In the gearbox of a floor toy, one double gear takes the drive from a 10-tooth pinion and passes it to a 30-tooth wheel, 10:30 and then 9:30. Both neighbours are nylon, module 0.5, 20 degrees; the pinion is shifted by +0.3 and the wheel by -0.3. The gear runs loose on a fixed 2 mm steel pin. Heights are in mm from its lower end, with a post 0.1 below. The 30-tooth wheel lies 9.75 from the pin, at heights 0 to 2.3; the 10-tooth pinion lies 10 from it, at 2.8 to 5.4. A fixed peg, 2.4 across and 2.5 off the pin, keeps the gear down from height 5.25, and another gear's disc turns above 5.4. It runs at 580 rpm, greased, and sees 24 mN m when the motor stalls. 100,000 are needed a year.

Acetal is the choice because both mating gears are nylon: unlike plastics run with less wear than a pair of the same. Both rows of teeth come out of one mould in line, 9 teeth below and 30 above.

Nine teeth at 20 degrees would be undercut. A shift of +0.3 lessens that, and the 30-tooth row has -0.3, so both centre distances stay standard. At a stall the small row carries 24 / 2.25 = 11 N over 2.3 mm of width, roughly 30 MPa at the root, about half of what acetal bears. The wall between its tooth roots and the 2.15 mm running bore is 0.7 mm.

The upper face ends at 5.1. A 0.5 mm vestige on it, 4.4 from the pin, would pass outside the peg but strike the other gear's disc, only 0.3 above, so the gate can't stand on it. It lies in a well 0.6 deep, where a 0.5 mm vestige stays under the face.

The part in FreeCAD (millimetres):

```python
"""Second gear. Its lower end, from which the brief counts heights, lies at z = 39.6."""

import math
import FreeCAD as App
import Part
from FreeCAD import Vector

SHUT_DRAFT = 3  # degrees, on the wall of the gate's well
VESTIGE = 0.5
PIN_GATE_D, GATE_WELL_D, GATE_SINK = 1, 2.4, 0.6  # a gear's gate is sunk where its face runs close to another piece
RUN_D = 2.15
MODULE, BACKLASH, SHIFT = 0.5, 0.1, 0.3
SECOND_TEETH = (30, 9)
LAYERS, FACE_WIDTH = (36.8, 39.6, 42.4, 45), 2.3  # underside of each layer of gears
SECOND_GATE = (4.4, 0)


def slope(degrees):
    return math.tan(math.radians(degrees))


def polar(radius, degrees, z):
    return Vector(radius * math.cos(math.radians(degrees)), radius * math.sin(math.radians(degrees)), z)


def bore(d, z0, z1, lead=0.3):
    """A hole or seat, with a lead-in at its mouth z0."""
    mouth = Part.makeCone(d / 2 + lead, d / 2, lead, Vector(0, 0, z0))
    return mouth.fuse(Part.makeCylinder(d / 2, z1 - z0 - lead, Vector(0, 0, z0 + lead)))


def pitch_r(teeth):
    return MODULE * teeth / 2


def half_tooth(teeth, shift, radius):
    """Half the angle of a 20 degree involute tooth at that radius."""
    angle, base = math.radians(20), pitch_r(teeth) * math.cos(math.radians(20))
    there = math.acos(min(base / radius, 1))
    return math.degrees((MODULE * (math.pi / 2 + 2 * shift * math.tan(angle)) - BACKLASH) / (2 * pitch_r(teeth)) + math.tan(angle) - angle - math.tan(there) + there)


def toothed(teeth, shift, z0, z1):
    """A spur gear with one tooth on +x."""
    tip, root = pitch_r(teeth) + MODULE * (1 + shift) - 0.06 * (teeth < 12), pitch_r(teeth) - MODULE * (1.25 - shift)
    foot = pitch_r(teeth) * math.cos(math.radians(20))

    def flank(way, turn):
        return [polar(r, 360 * turn / teeth + way * half_tooth(teeth, shift, r), z0) for r in (root, foot, (foot + tip) / 2, tip)]

    edges = []
    for k in range(teeth):
        rise, fall = flank(-1, k), flank(1, k)
        edges += [
            Part.LineSegment(rise[0], rise[1]).toShape(),
            Part.Arc(rise[1], rise[2], rise[3]).toShape(),
            Part.LineSegment(rise[3], fall[3]).toShape(),
            Part.Arc(fall[3], fall[2], fall[1]).toShape(),
            Part.LineSegment(fall[1], fall[0]).toShape(),
            Part.LineSegment(fall[0], flank(-1, k + 1)[0]).toShape(),
        ]
    return Part.Face(Part.Wire(edges)).extrude(Vector(0, 0, z1 - z0))


def vestige(at, z, way=1):
    """What a sunk gate leaves, at its longest, on a face that looks up (1) or down (-1)."""
    return Part.makeCylinder(PIN_GATE_D / 2, VESTIGE, Vector(*at, z), Vector(0, 0, way))


def gate_well(at, face, way=1):
    floor = face - way * GATE_SINK
    floor_r = GATE_WELL_D / 2 - GATE_SINK * slope(SHUT_DRAFT)
    well = Part.makeCone(floor_r, GATE_WELL_D / 2, GATE_SINK, Vector(*at, floor), Vector(0, 0, way))
    return well.cut(vestige(at, floor, way))


def make_second_gear():
    small = toothed(SECOND_TEETH[1], SHIFT, LAYERS[1], LAYERS[2])
    large = toothed(SECOND_TEETH[0], -SHIFT, LAYERS[2], LAYERS[2] + FACE_WIDTH)
    gear = small.fuse(large).removeSplitter()
    gear = gear.cut(bore(RUN_D, LAYERS[1], LAYERS[3], lead=0.15))
    gear = gear.cut(gate_well(SECOND_GATE, LAYERS[2] + FACE_WIDTH))
    return gear.removeSplitter()


result = make_second_gear()
Part.show(result)
```
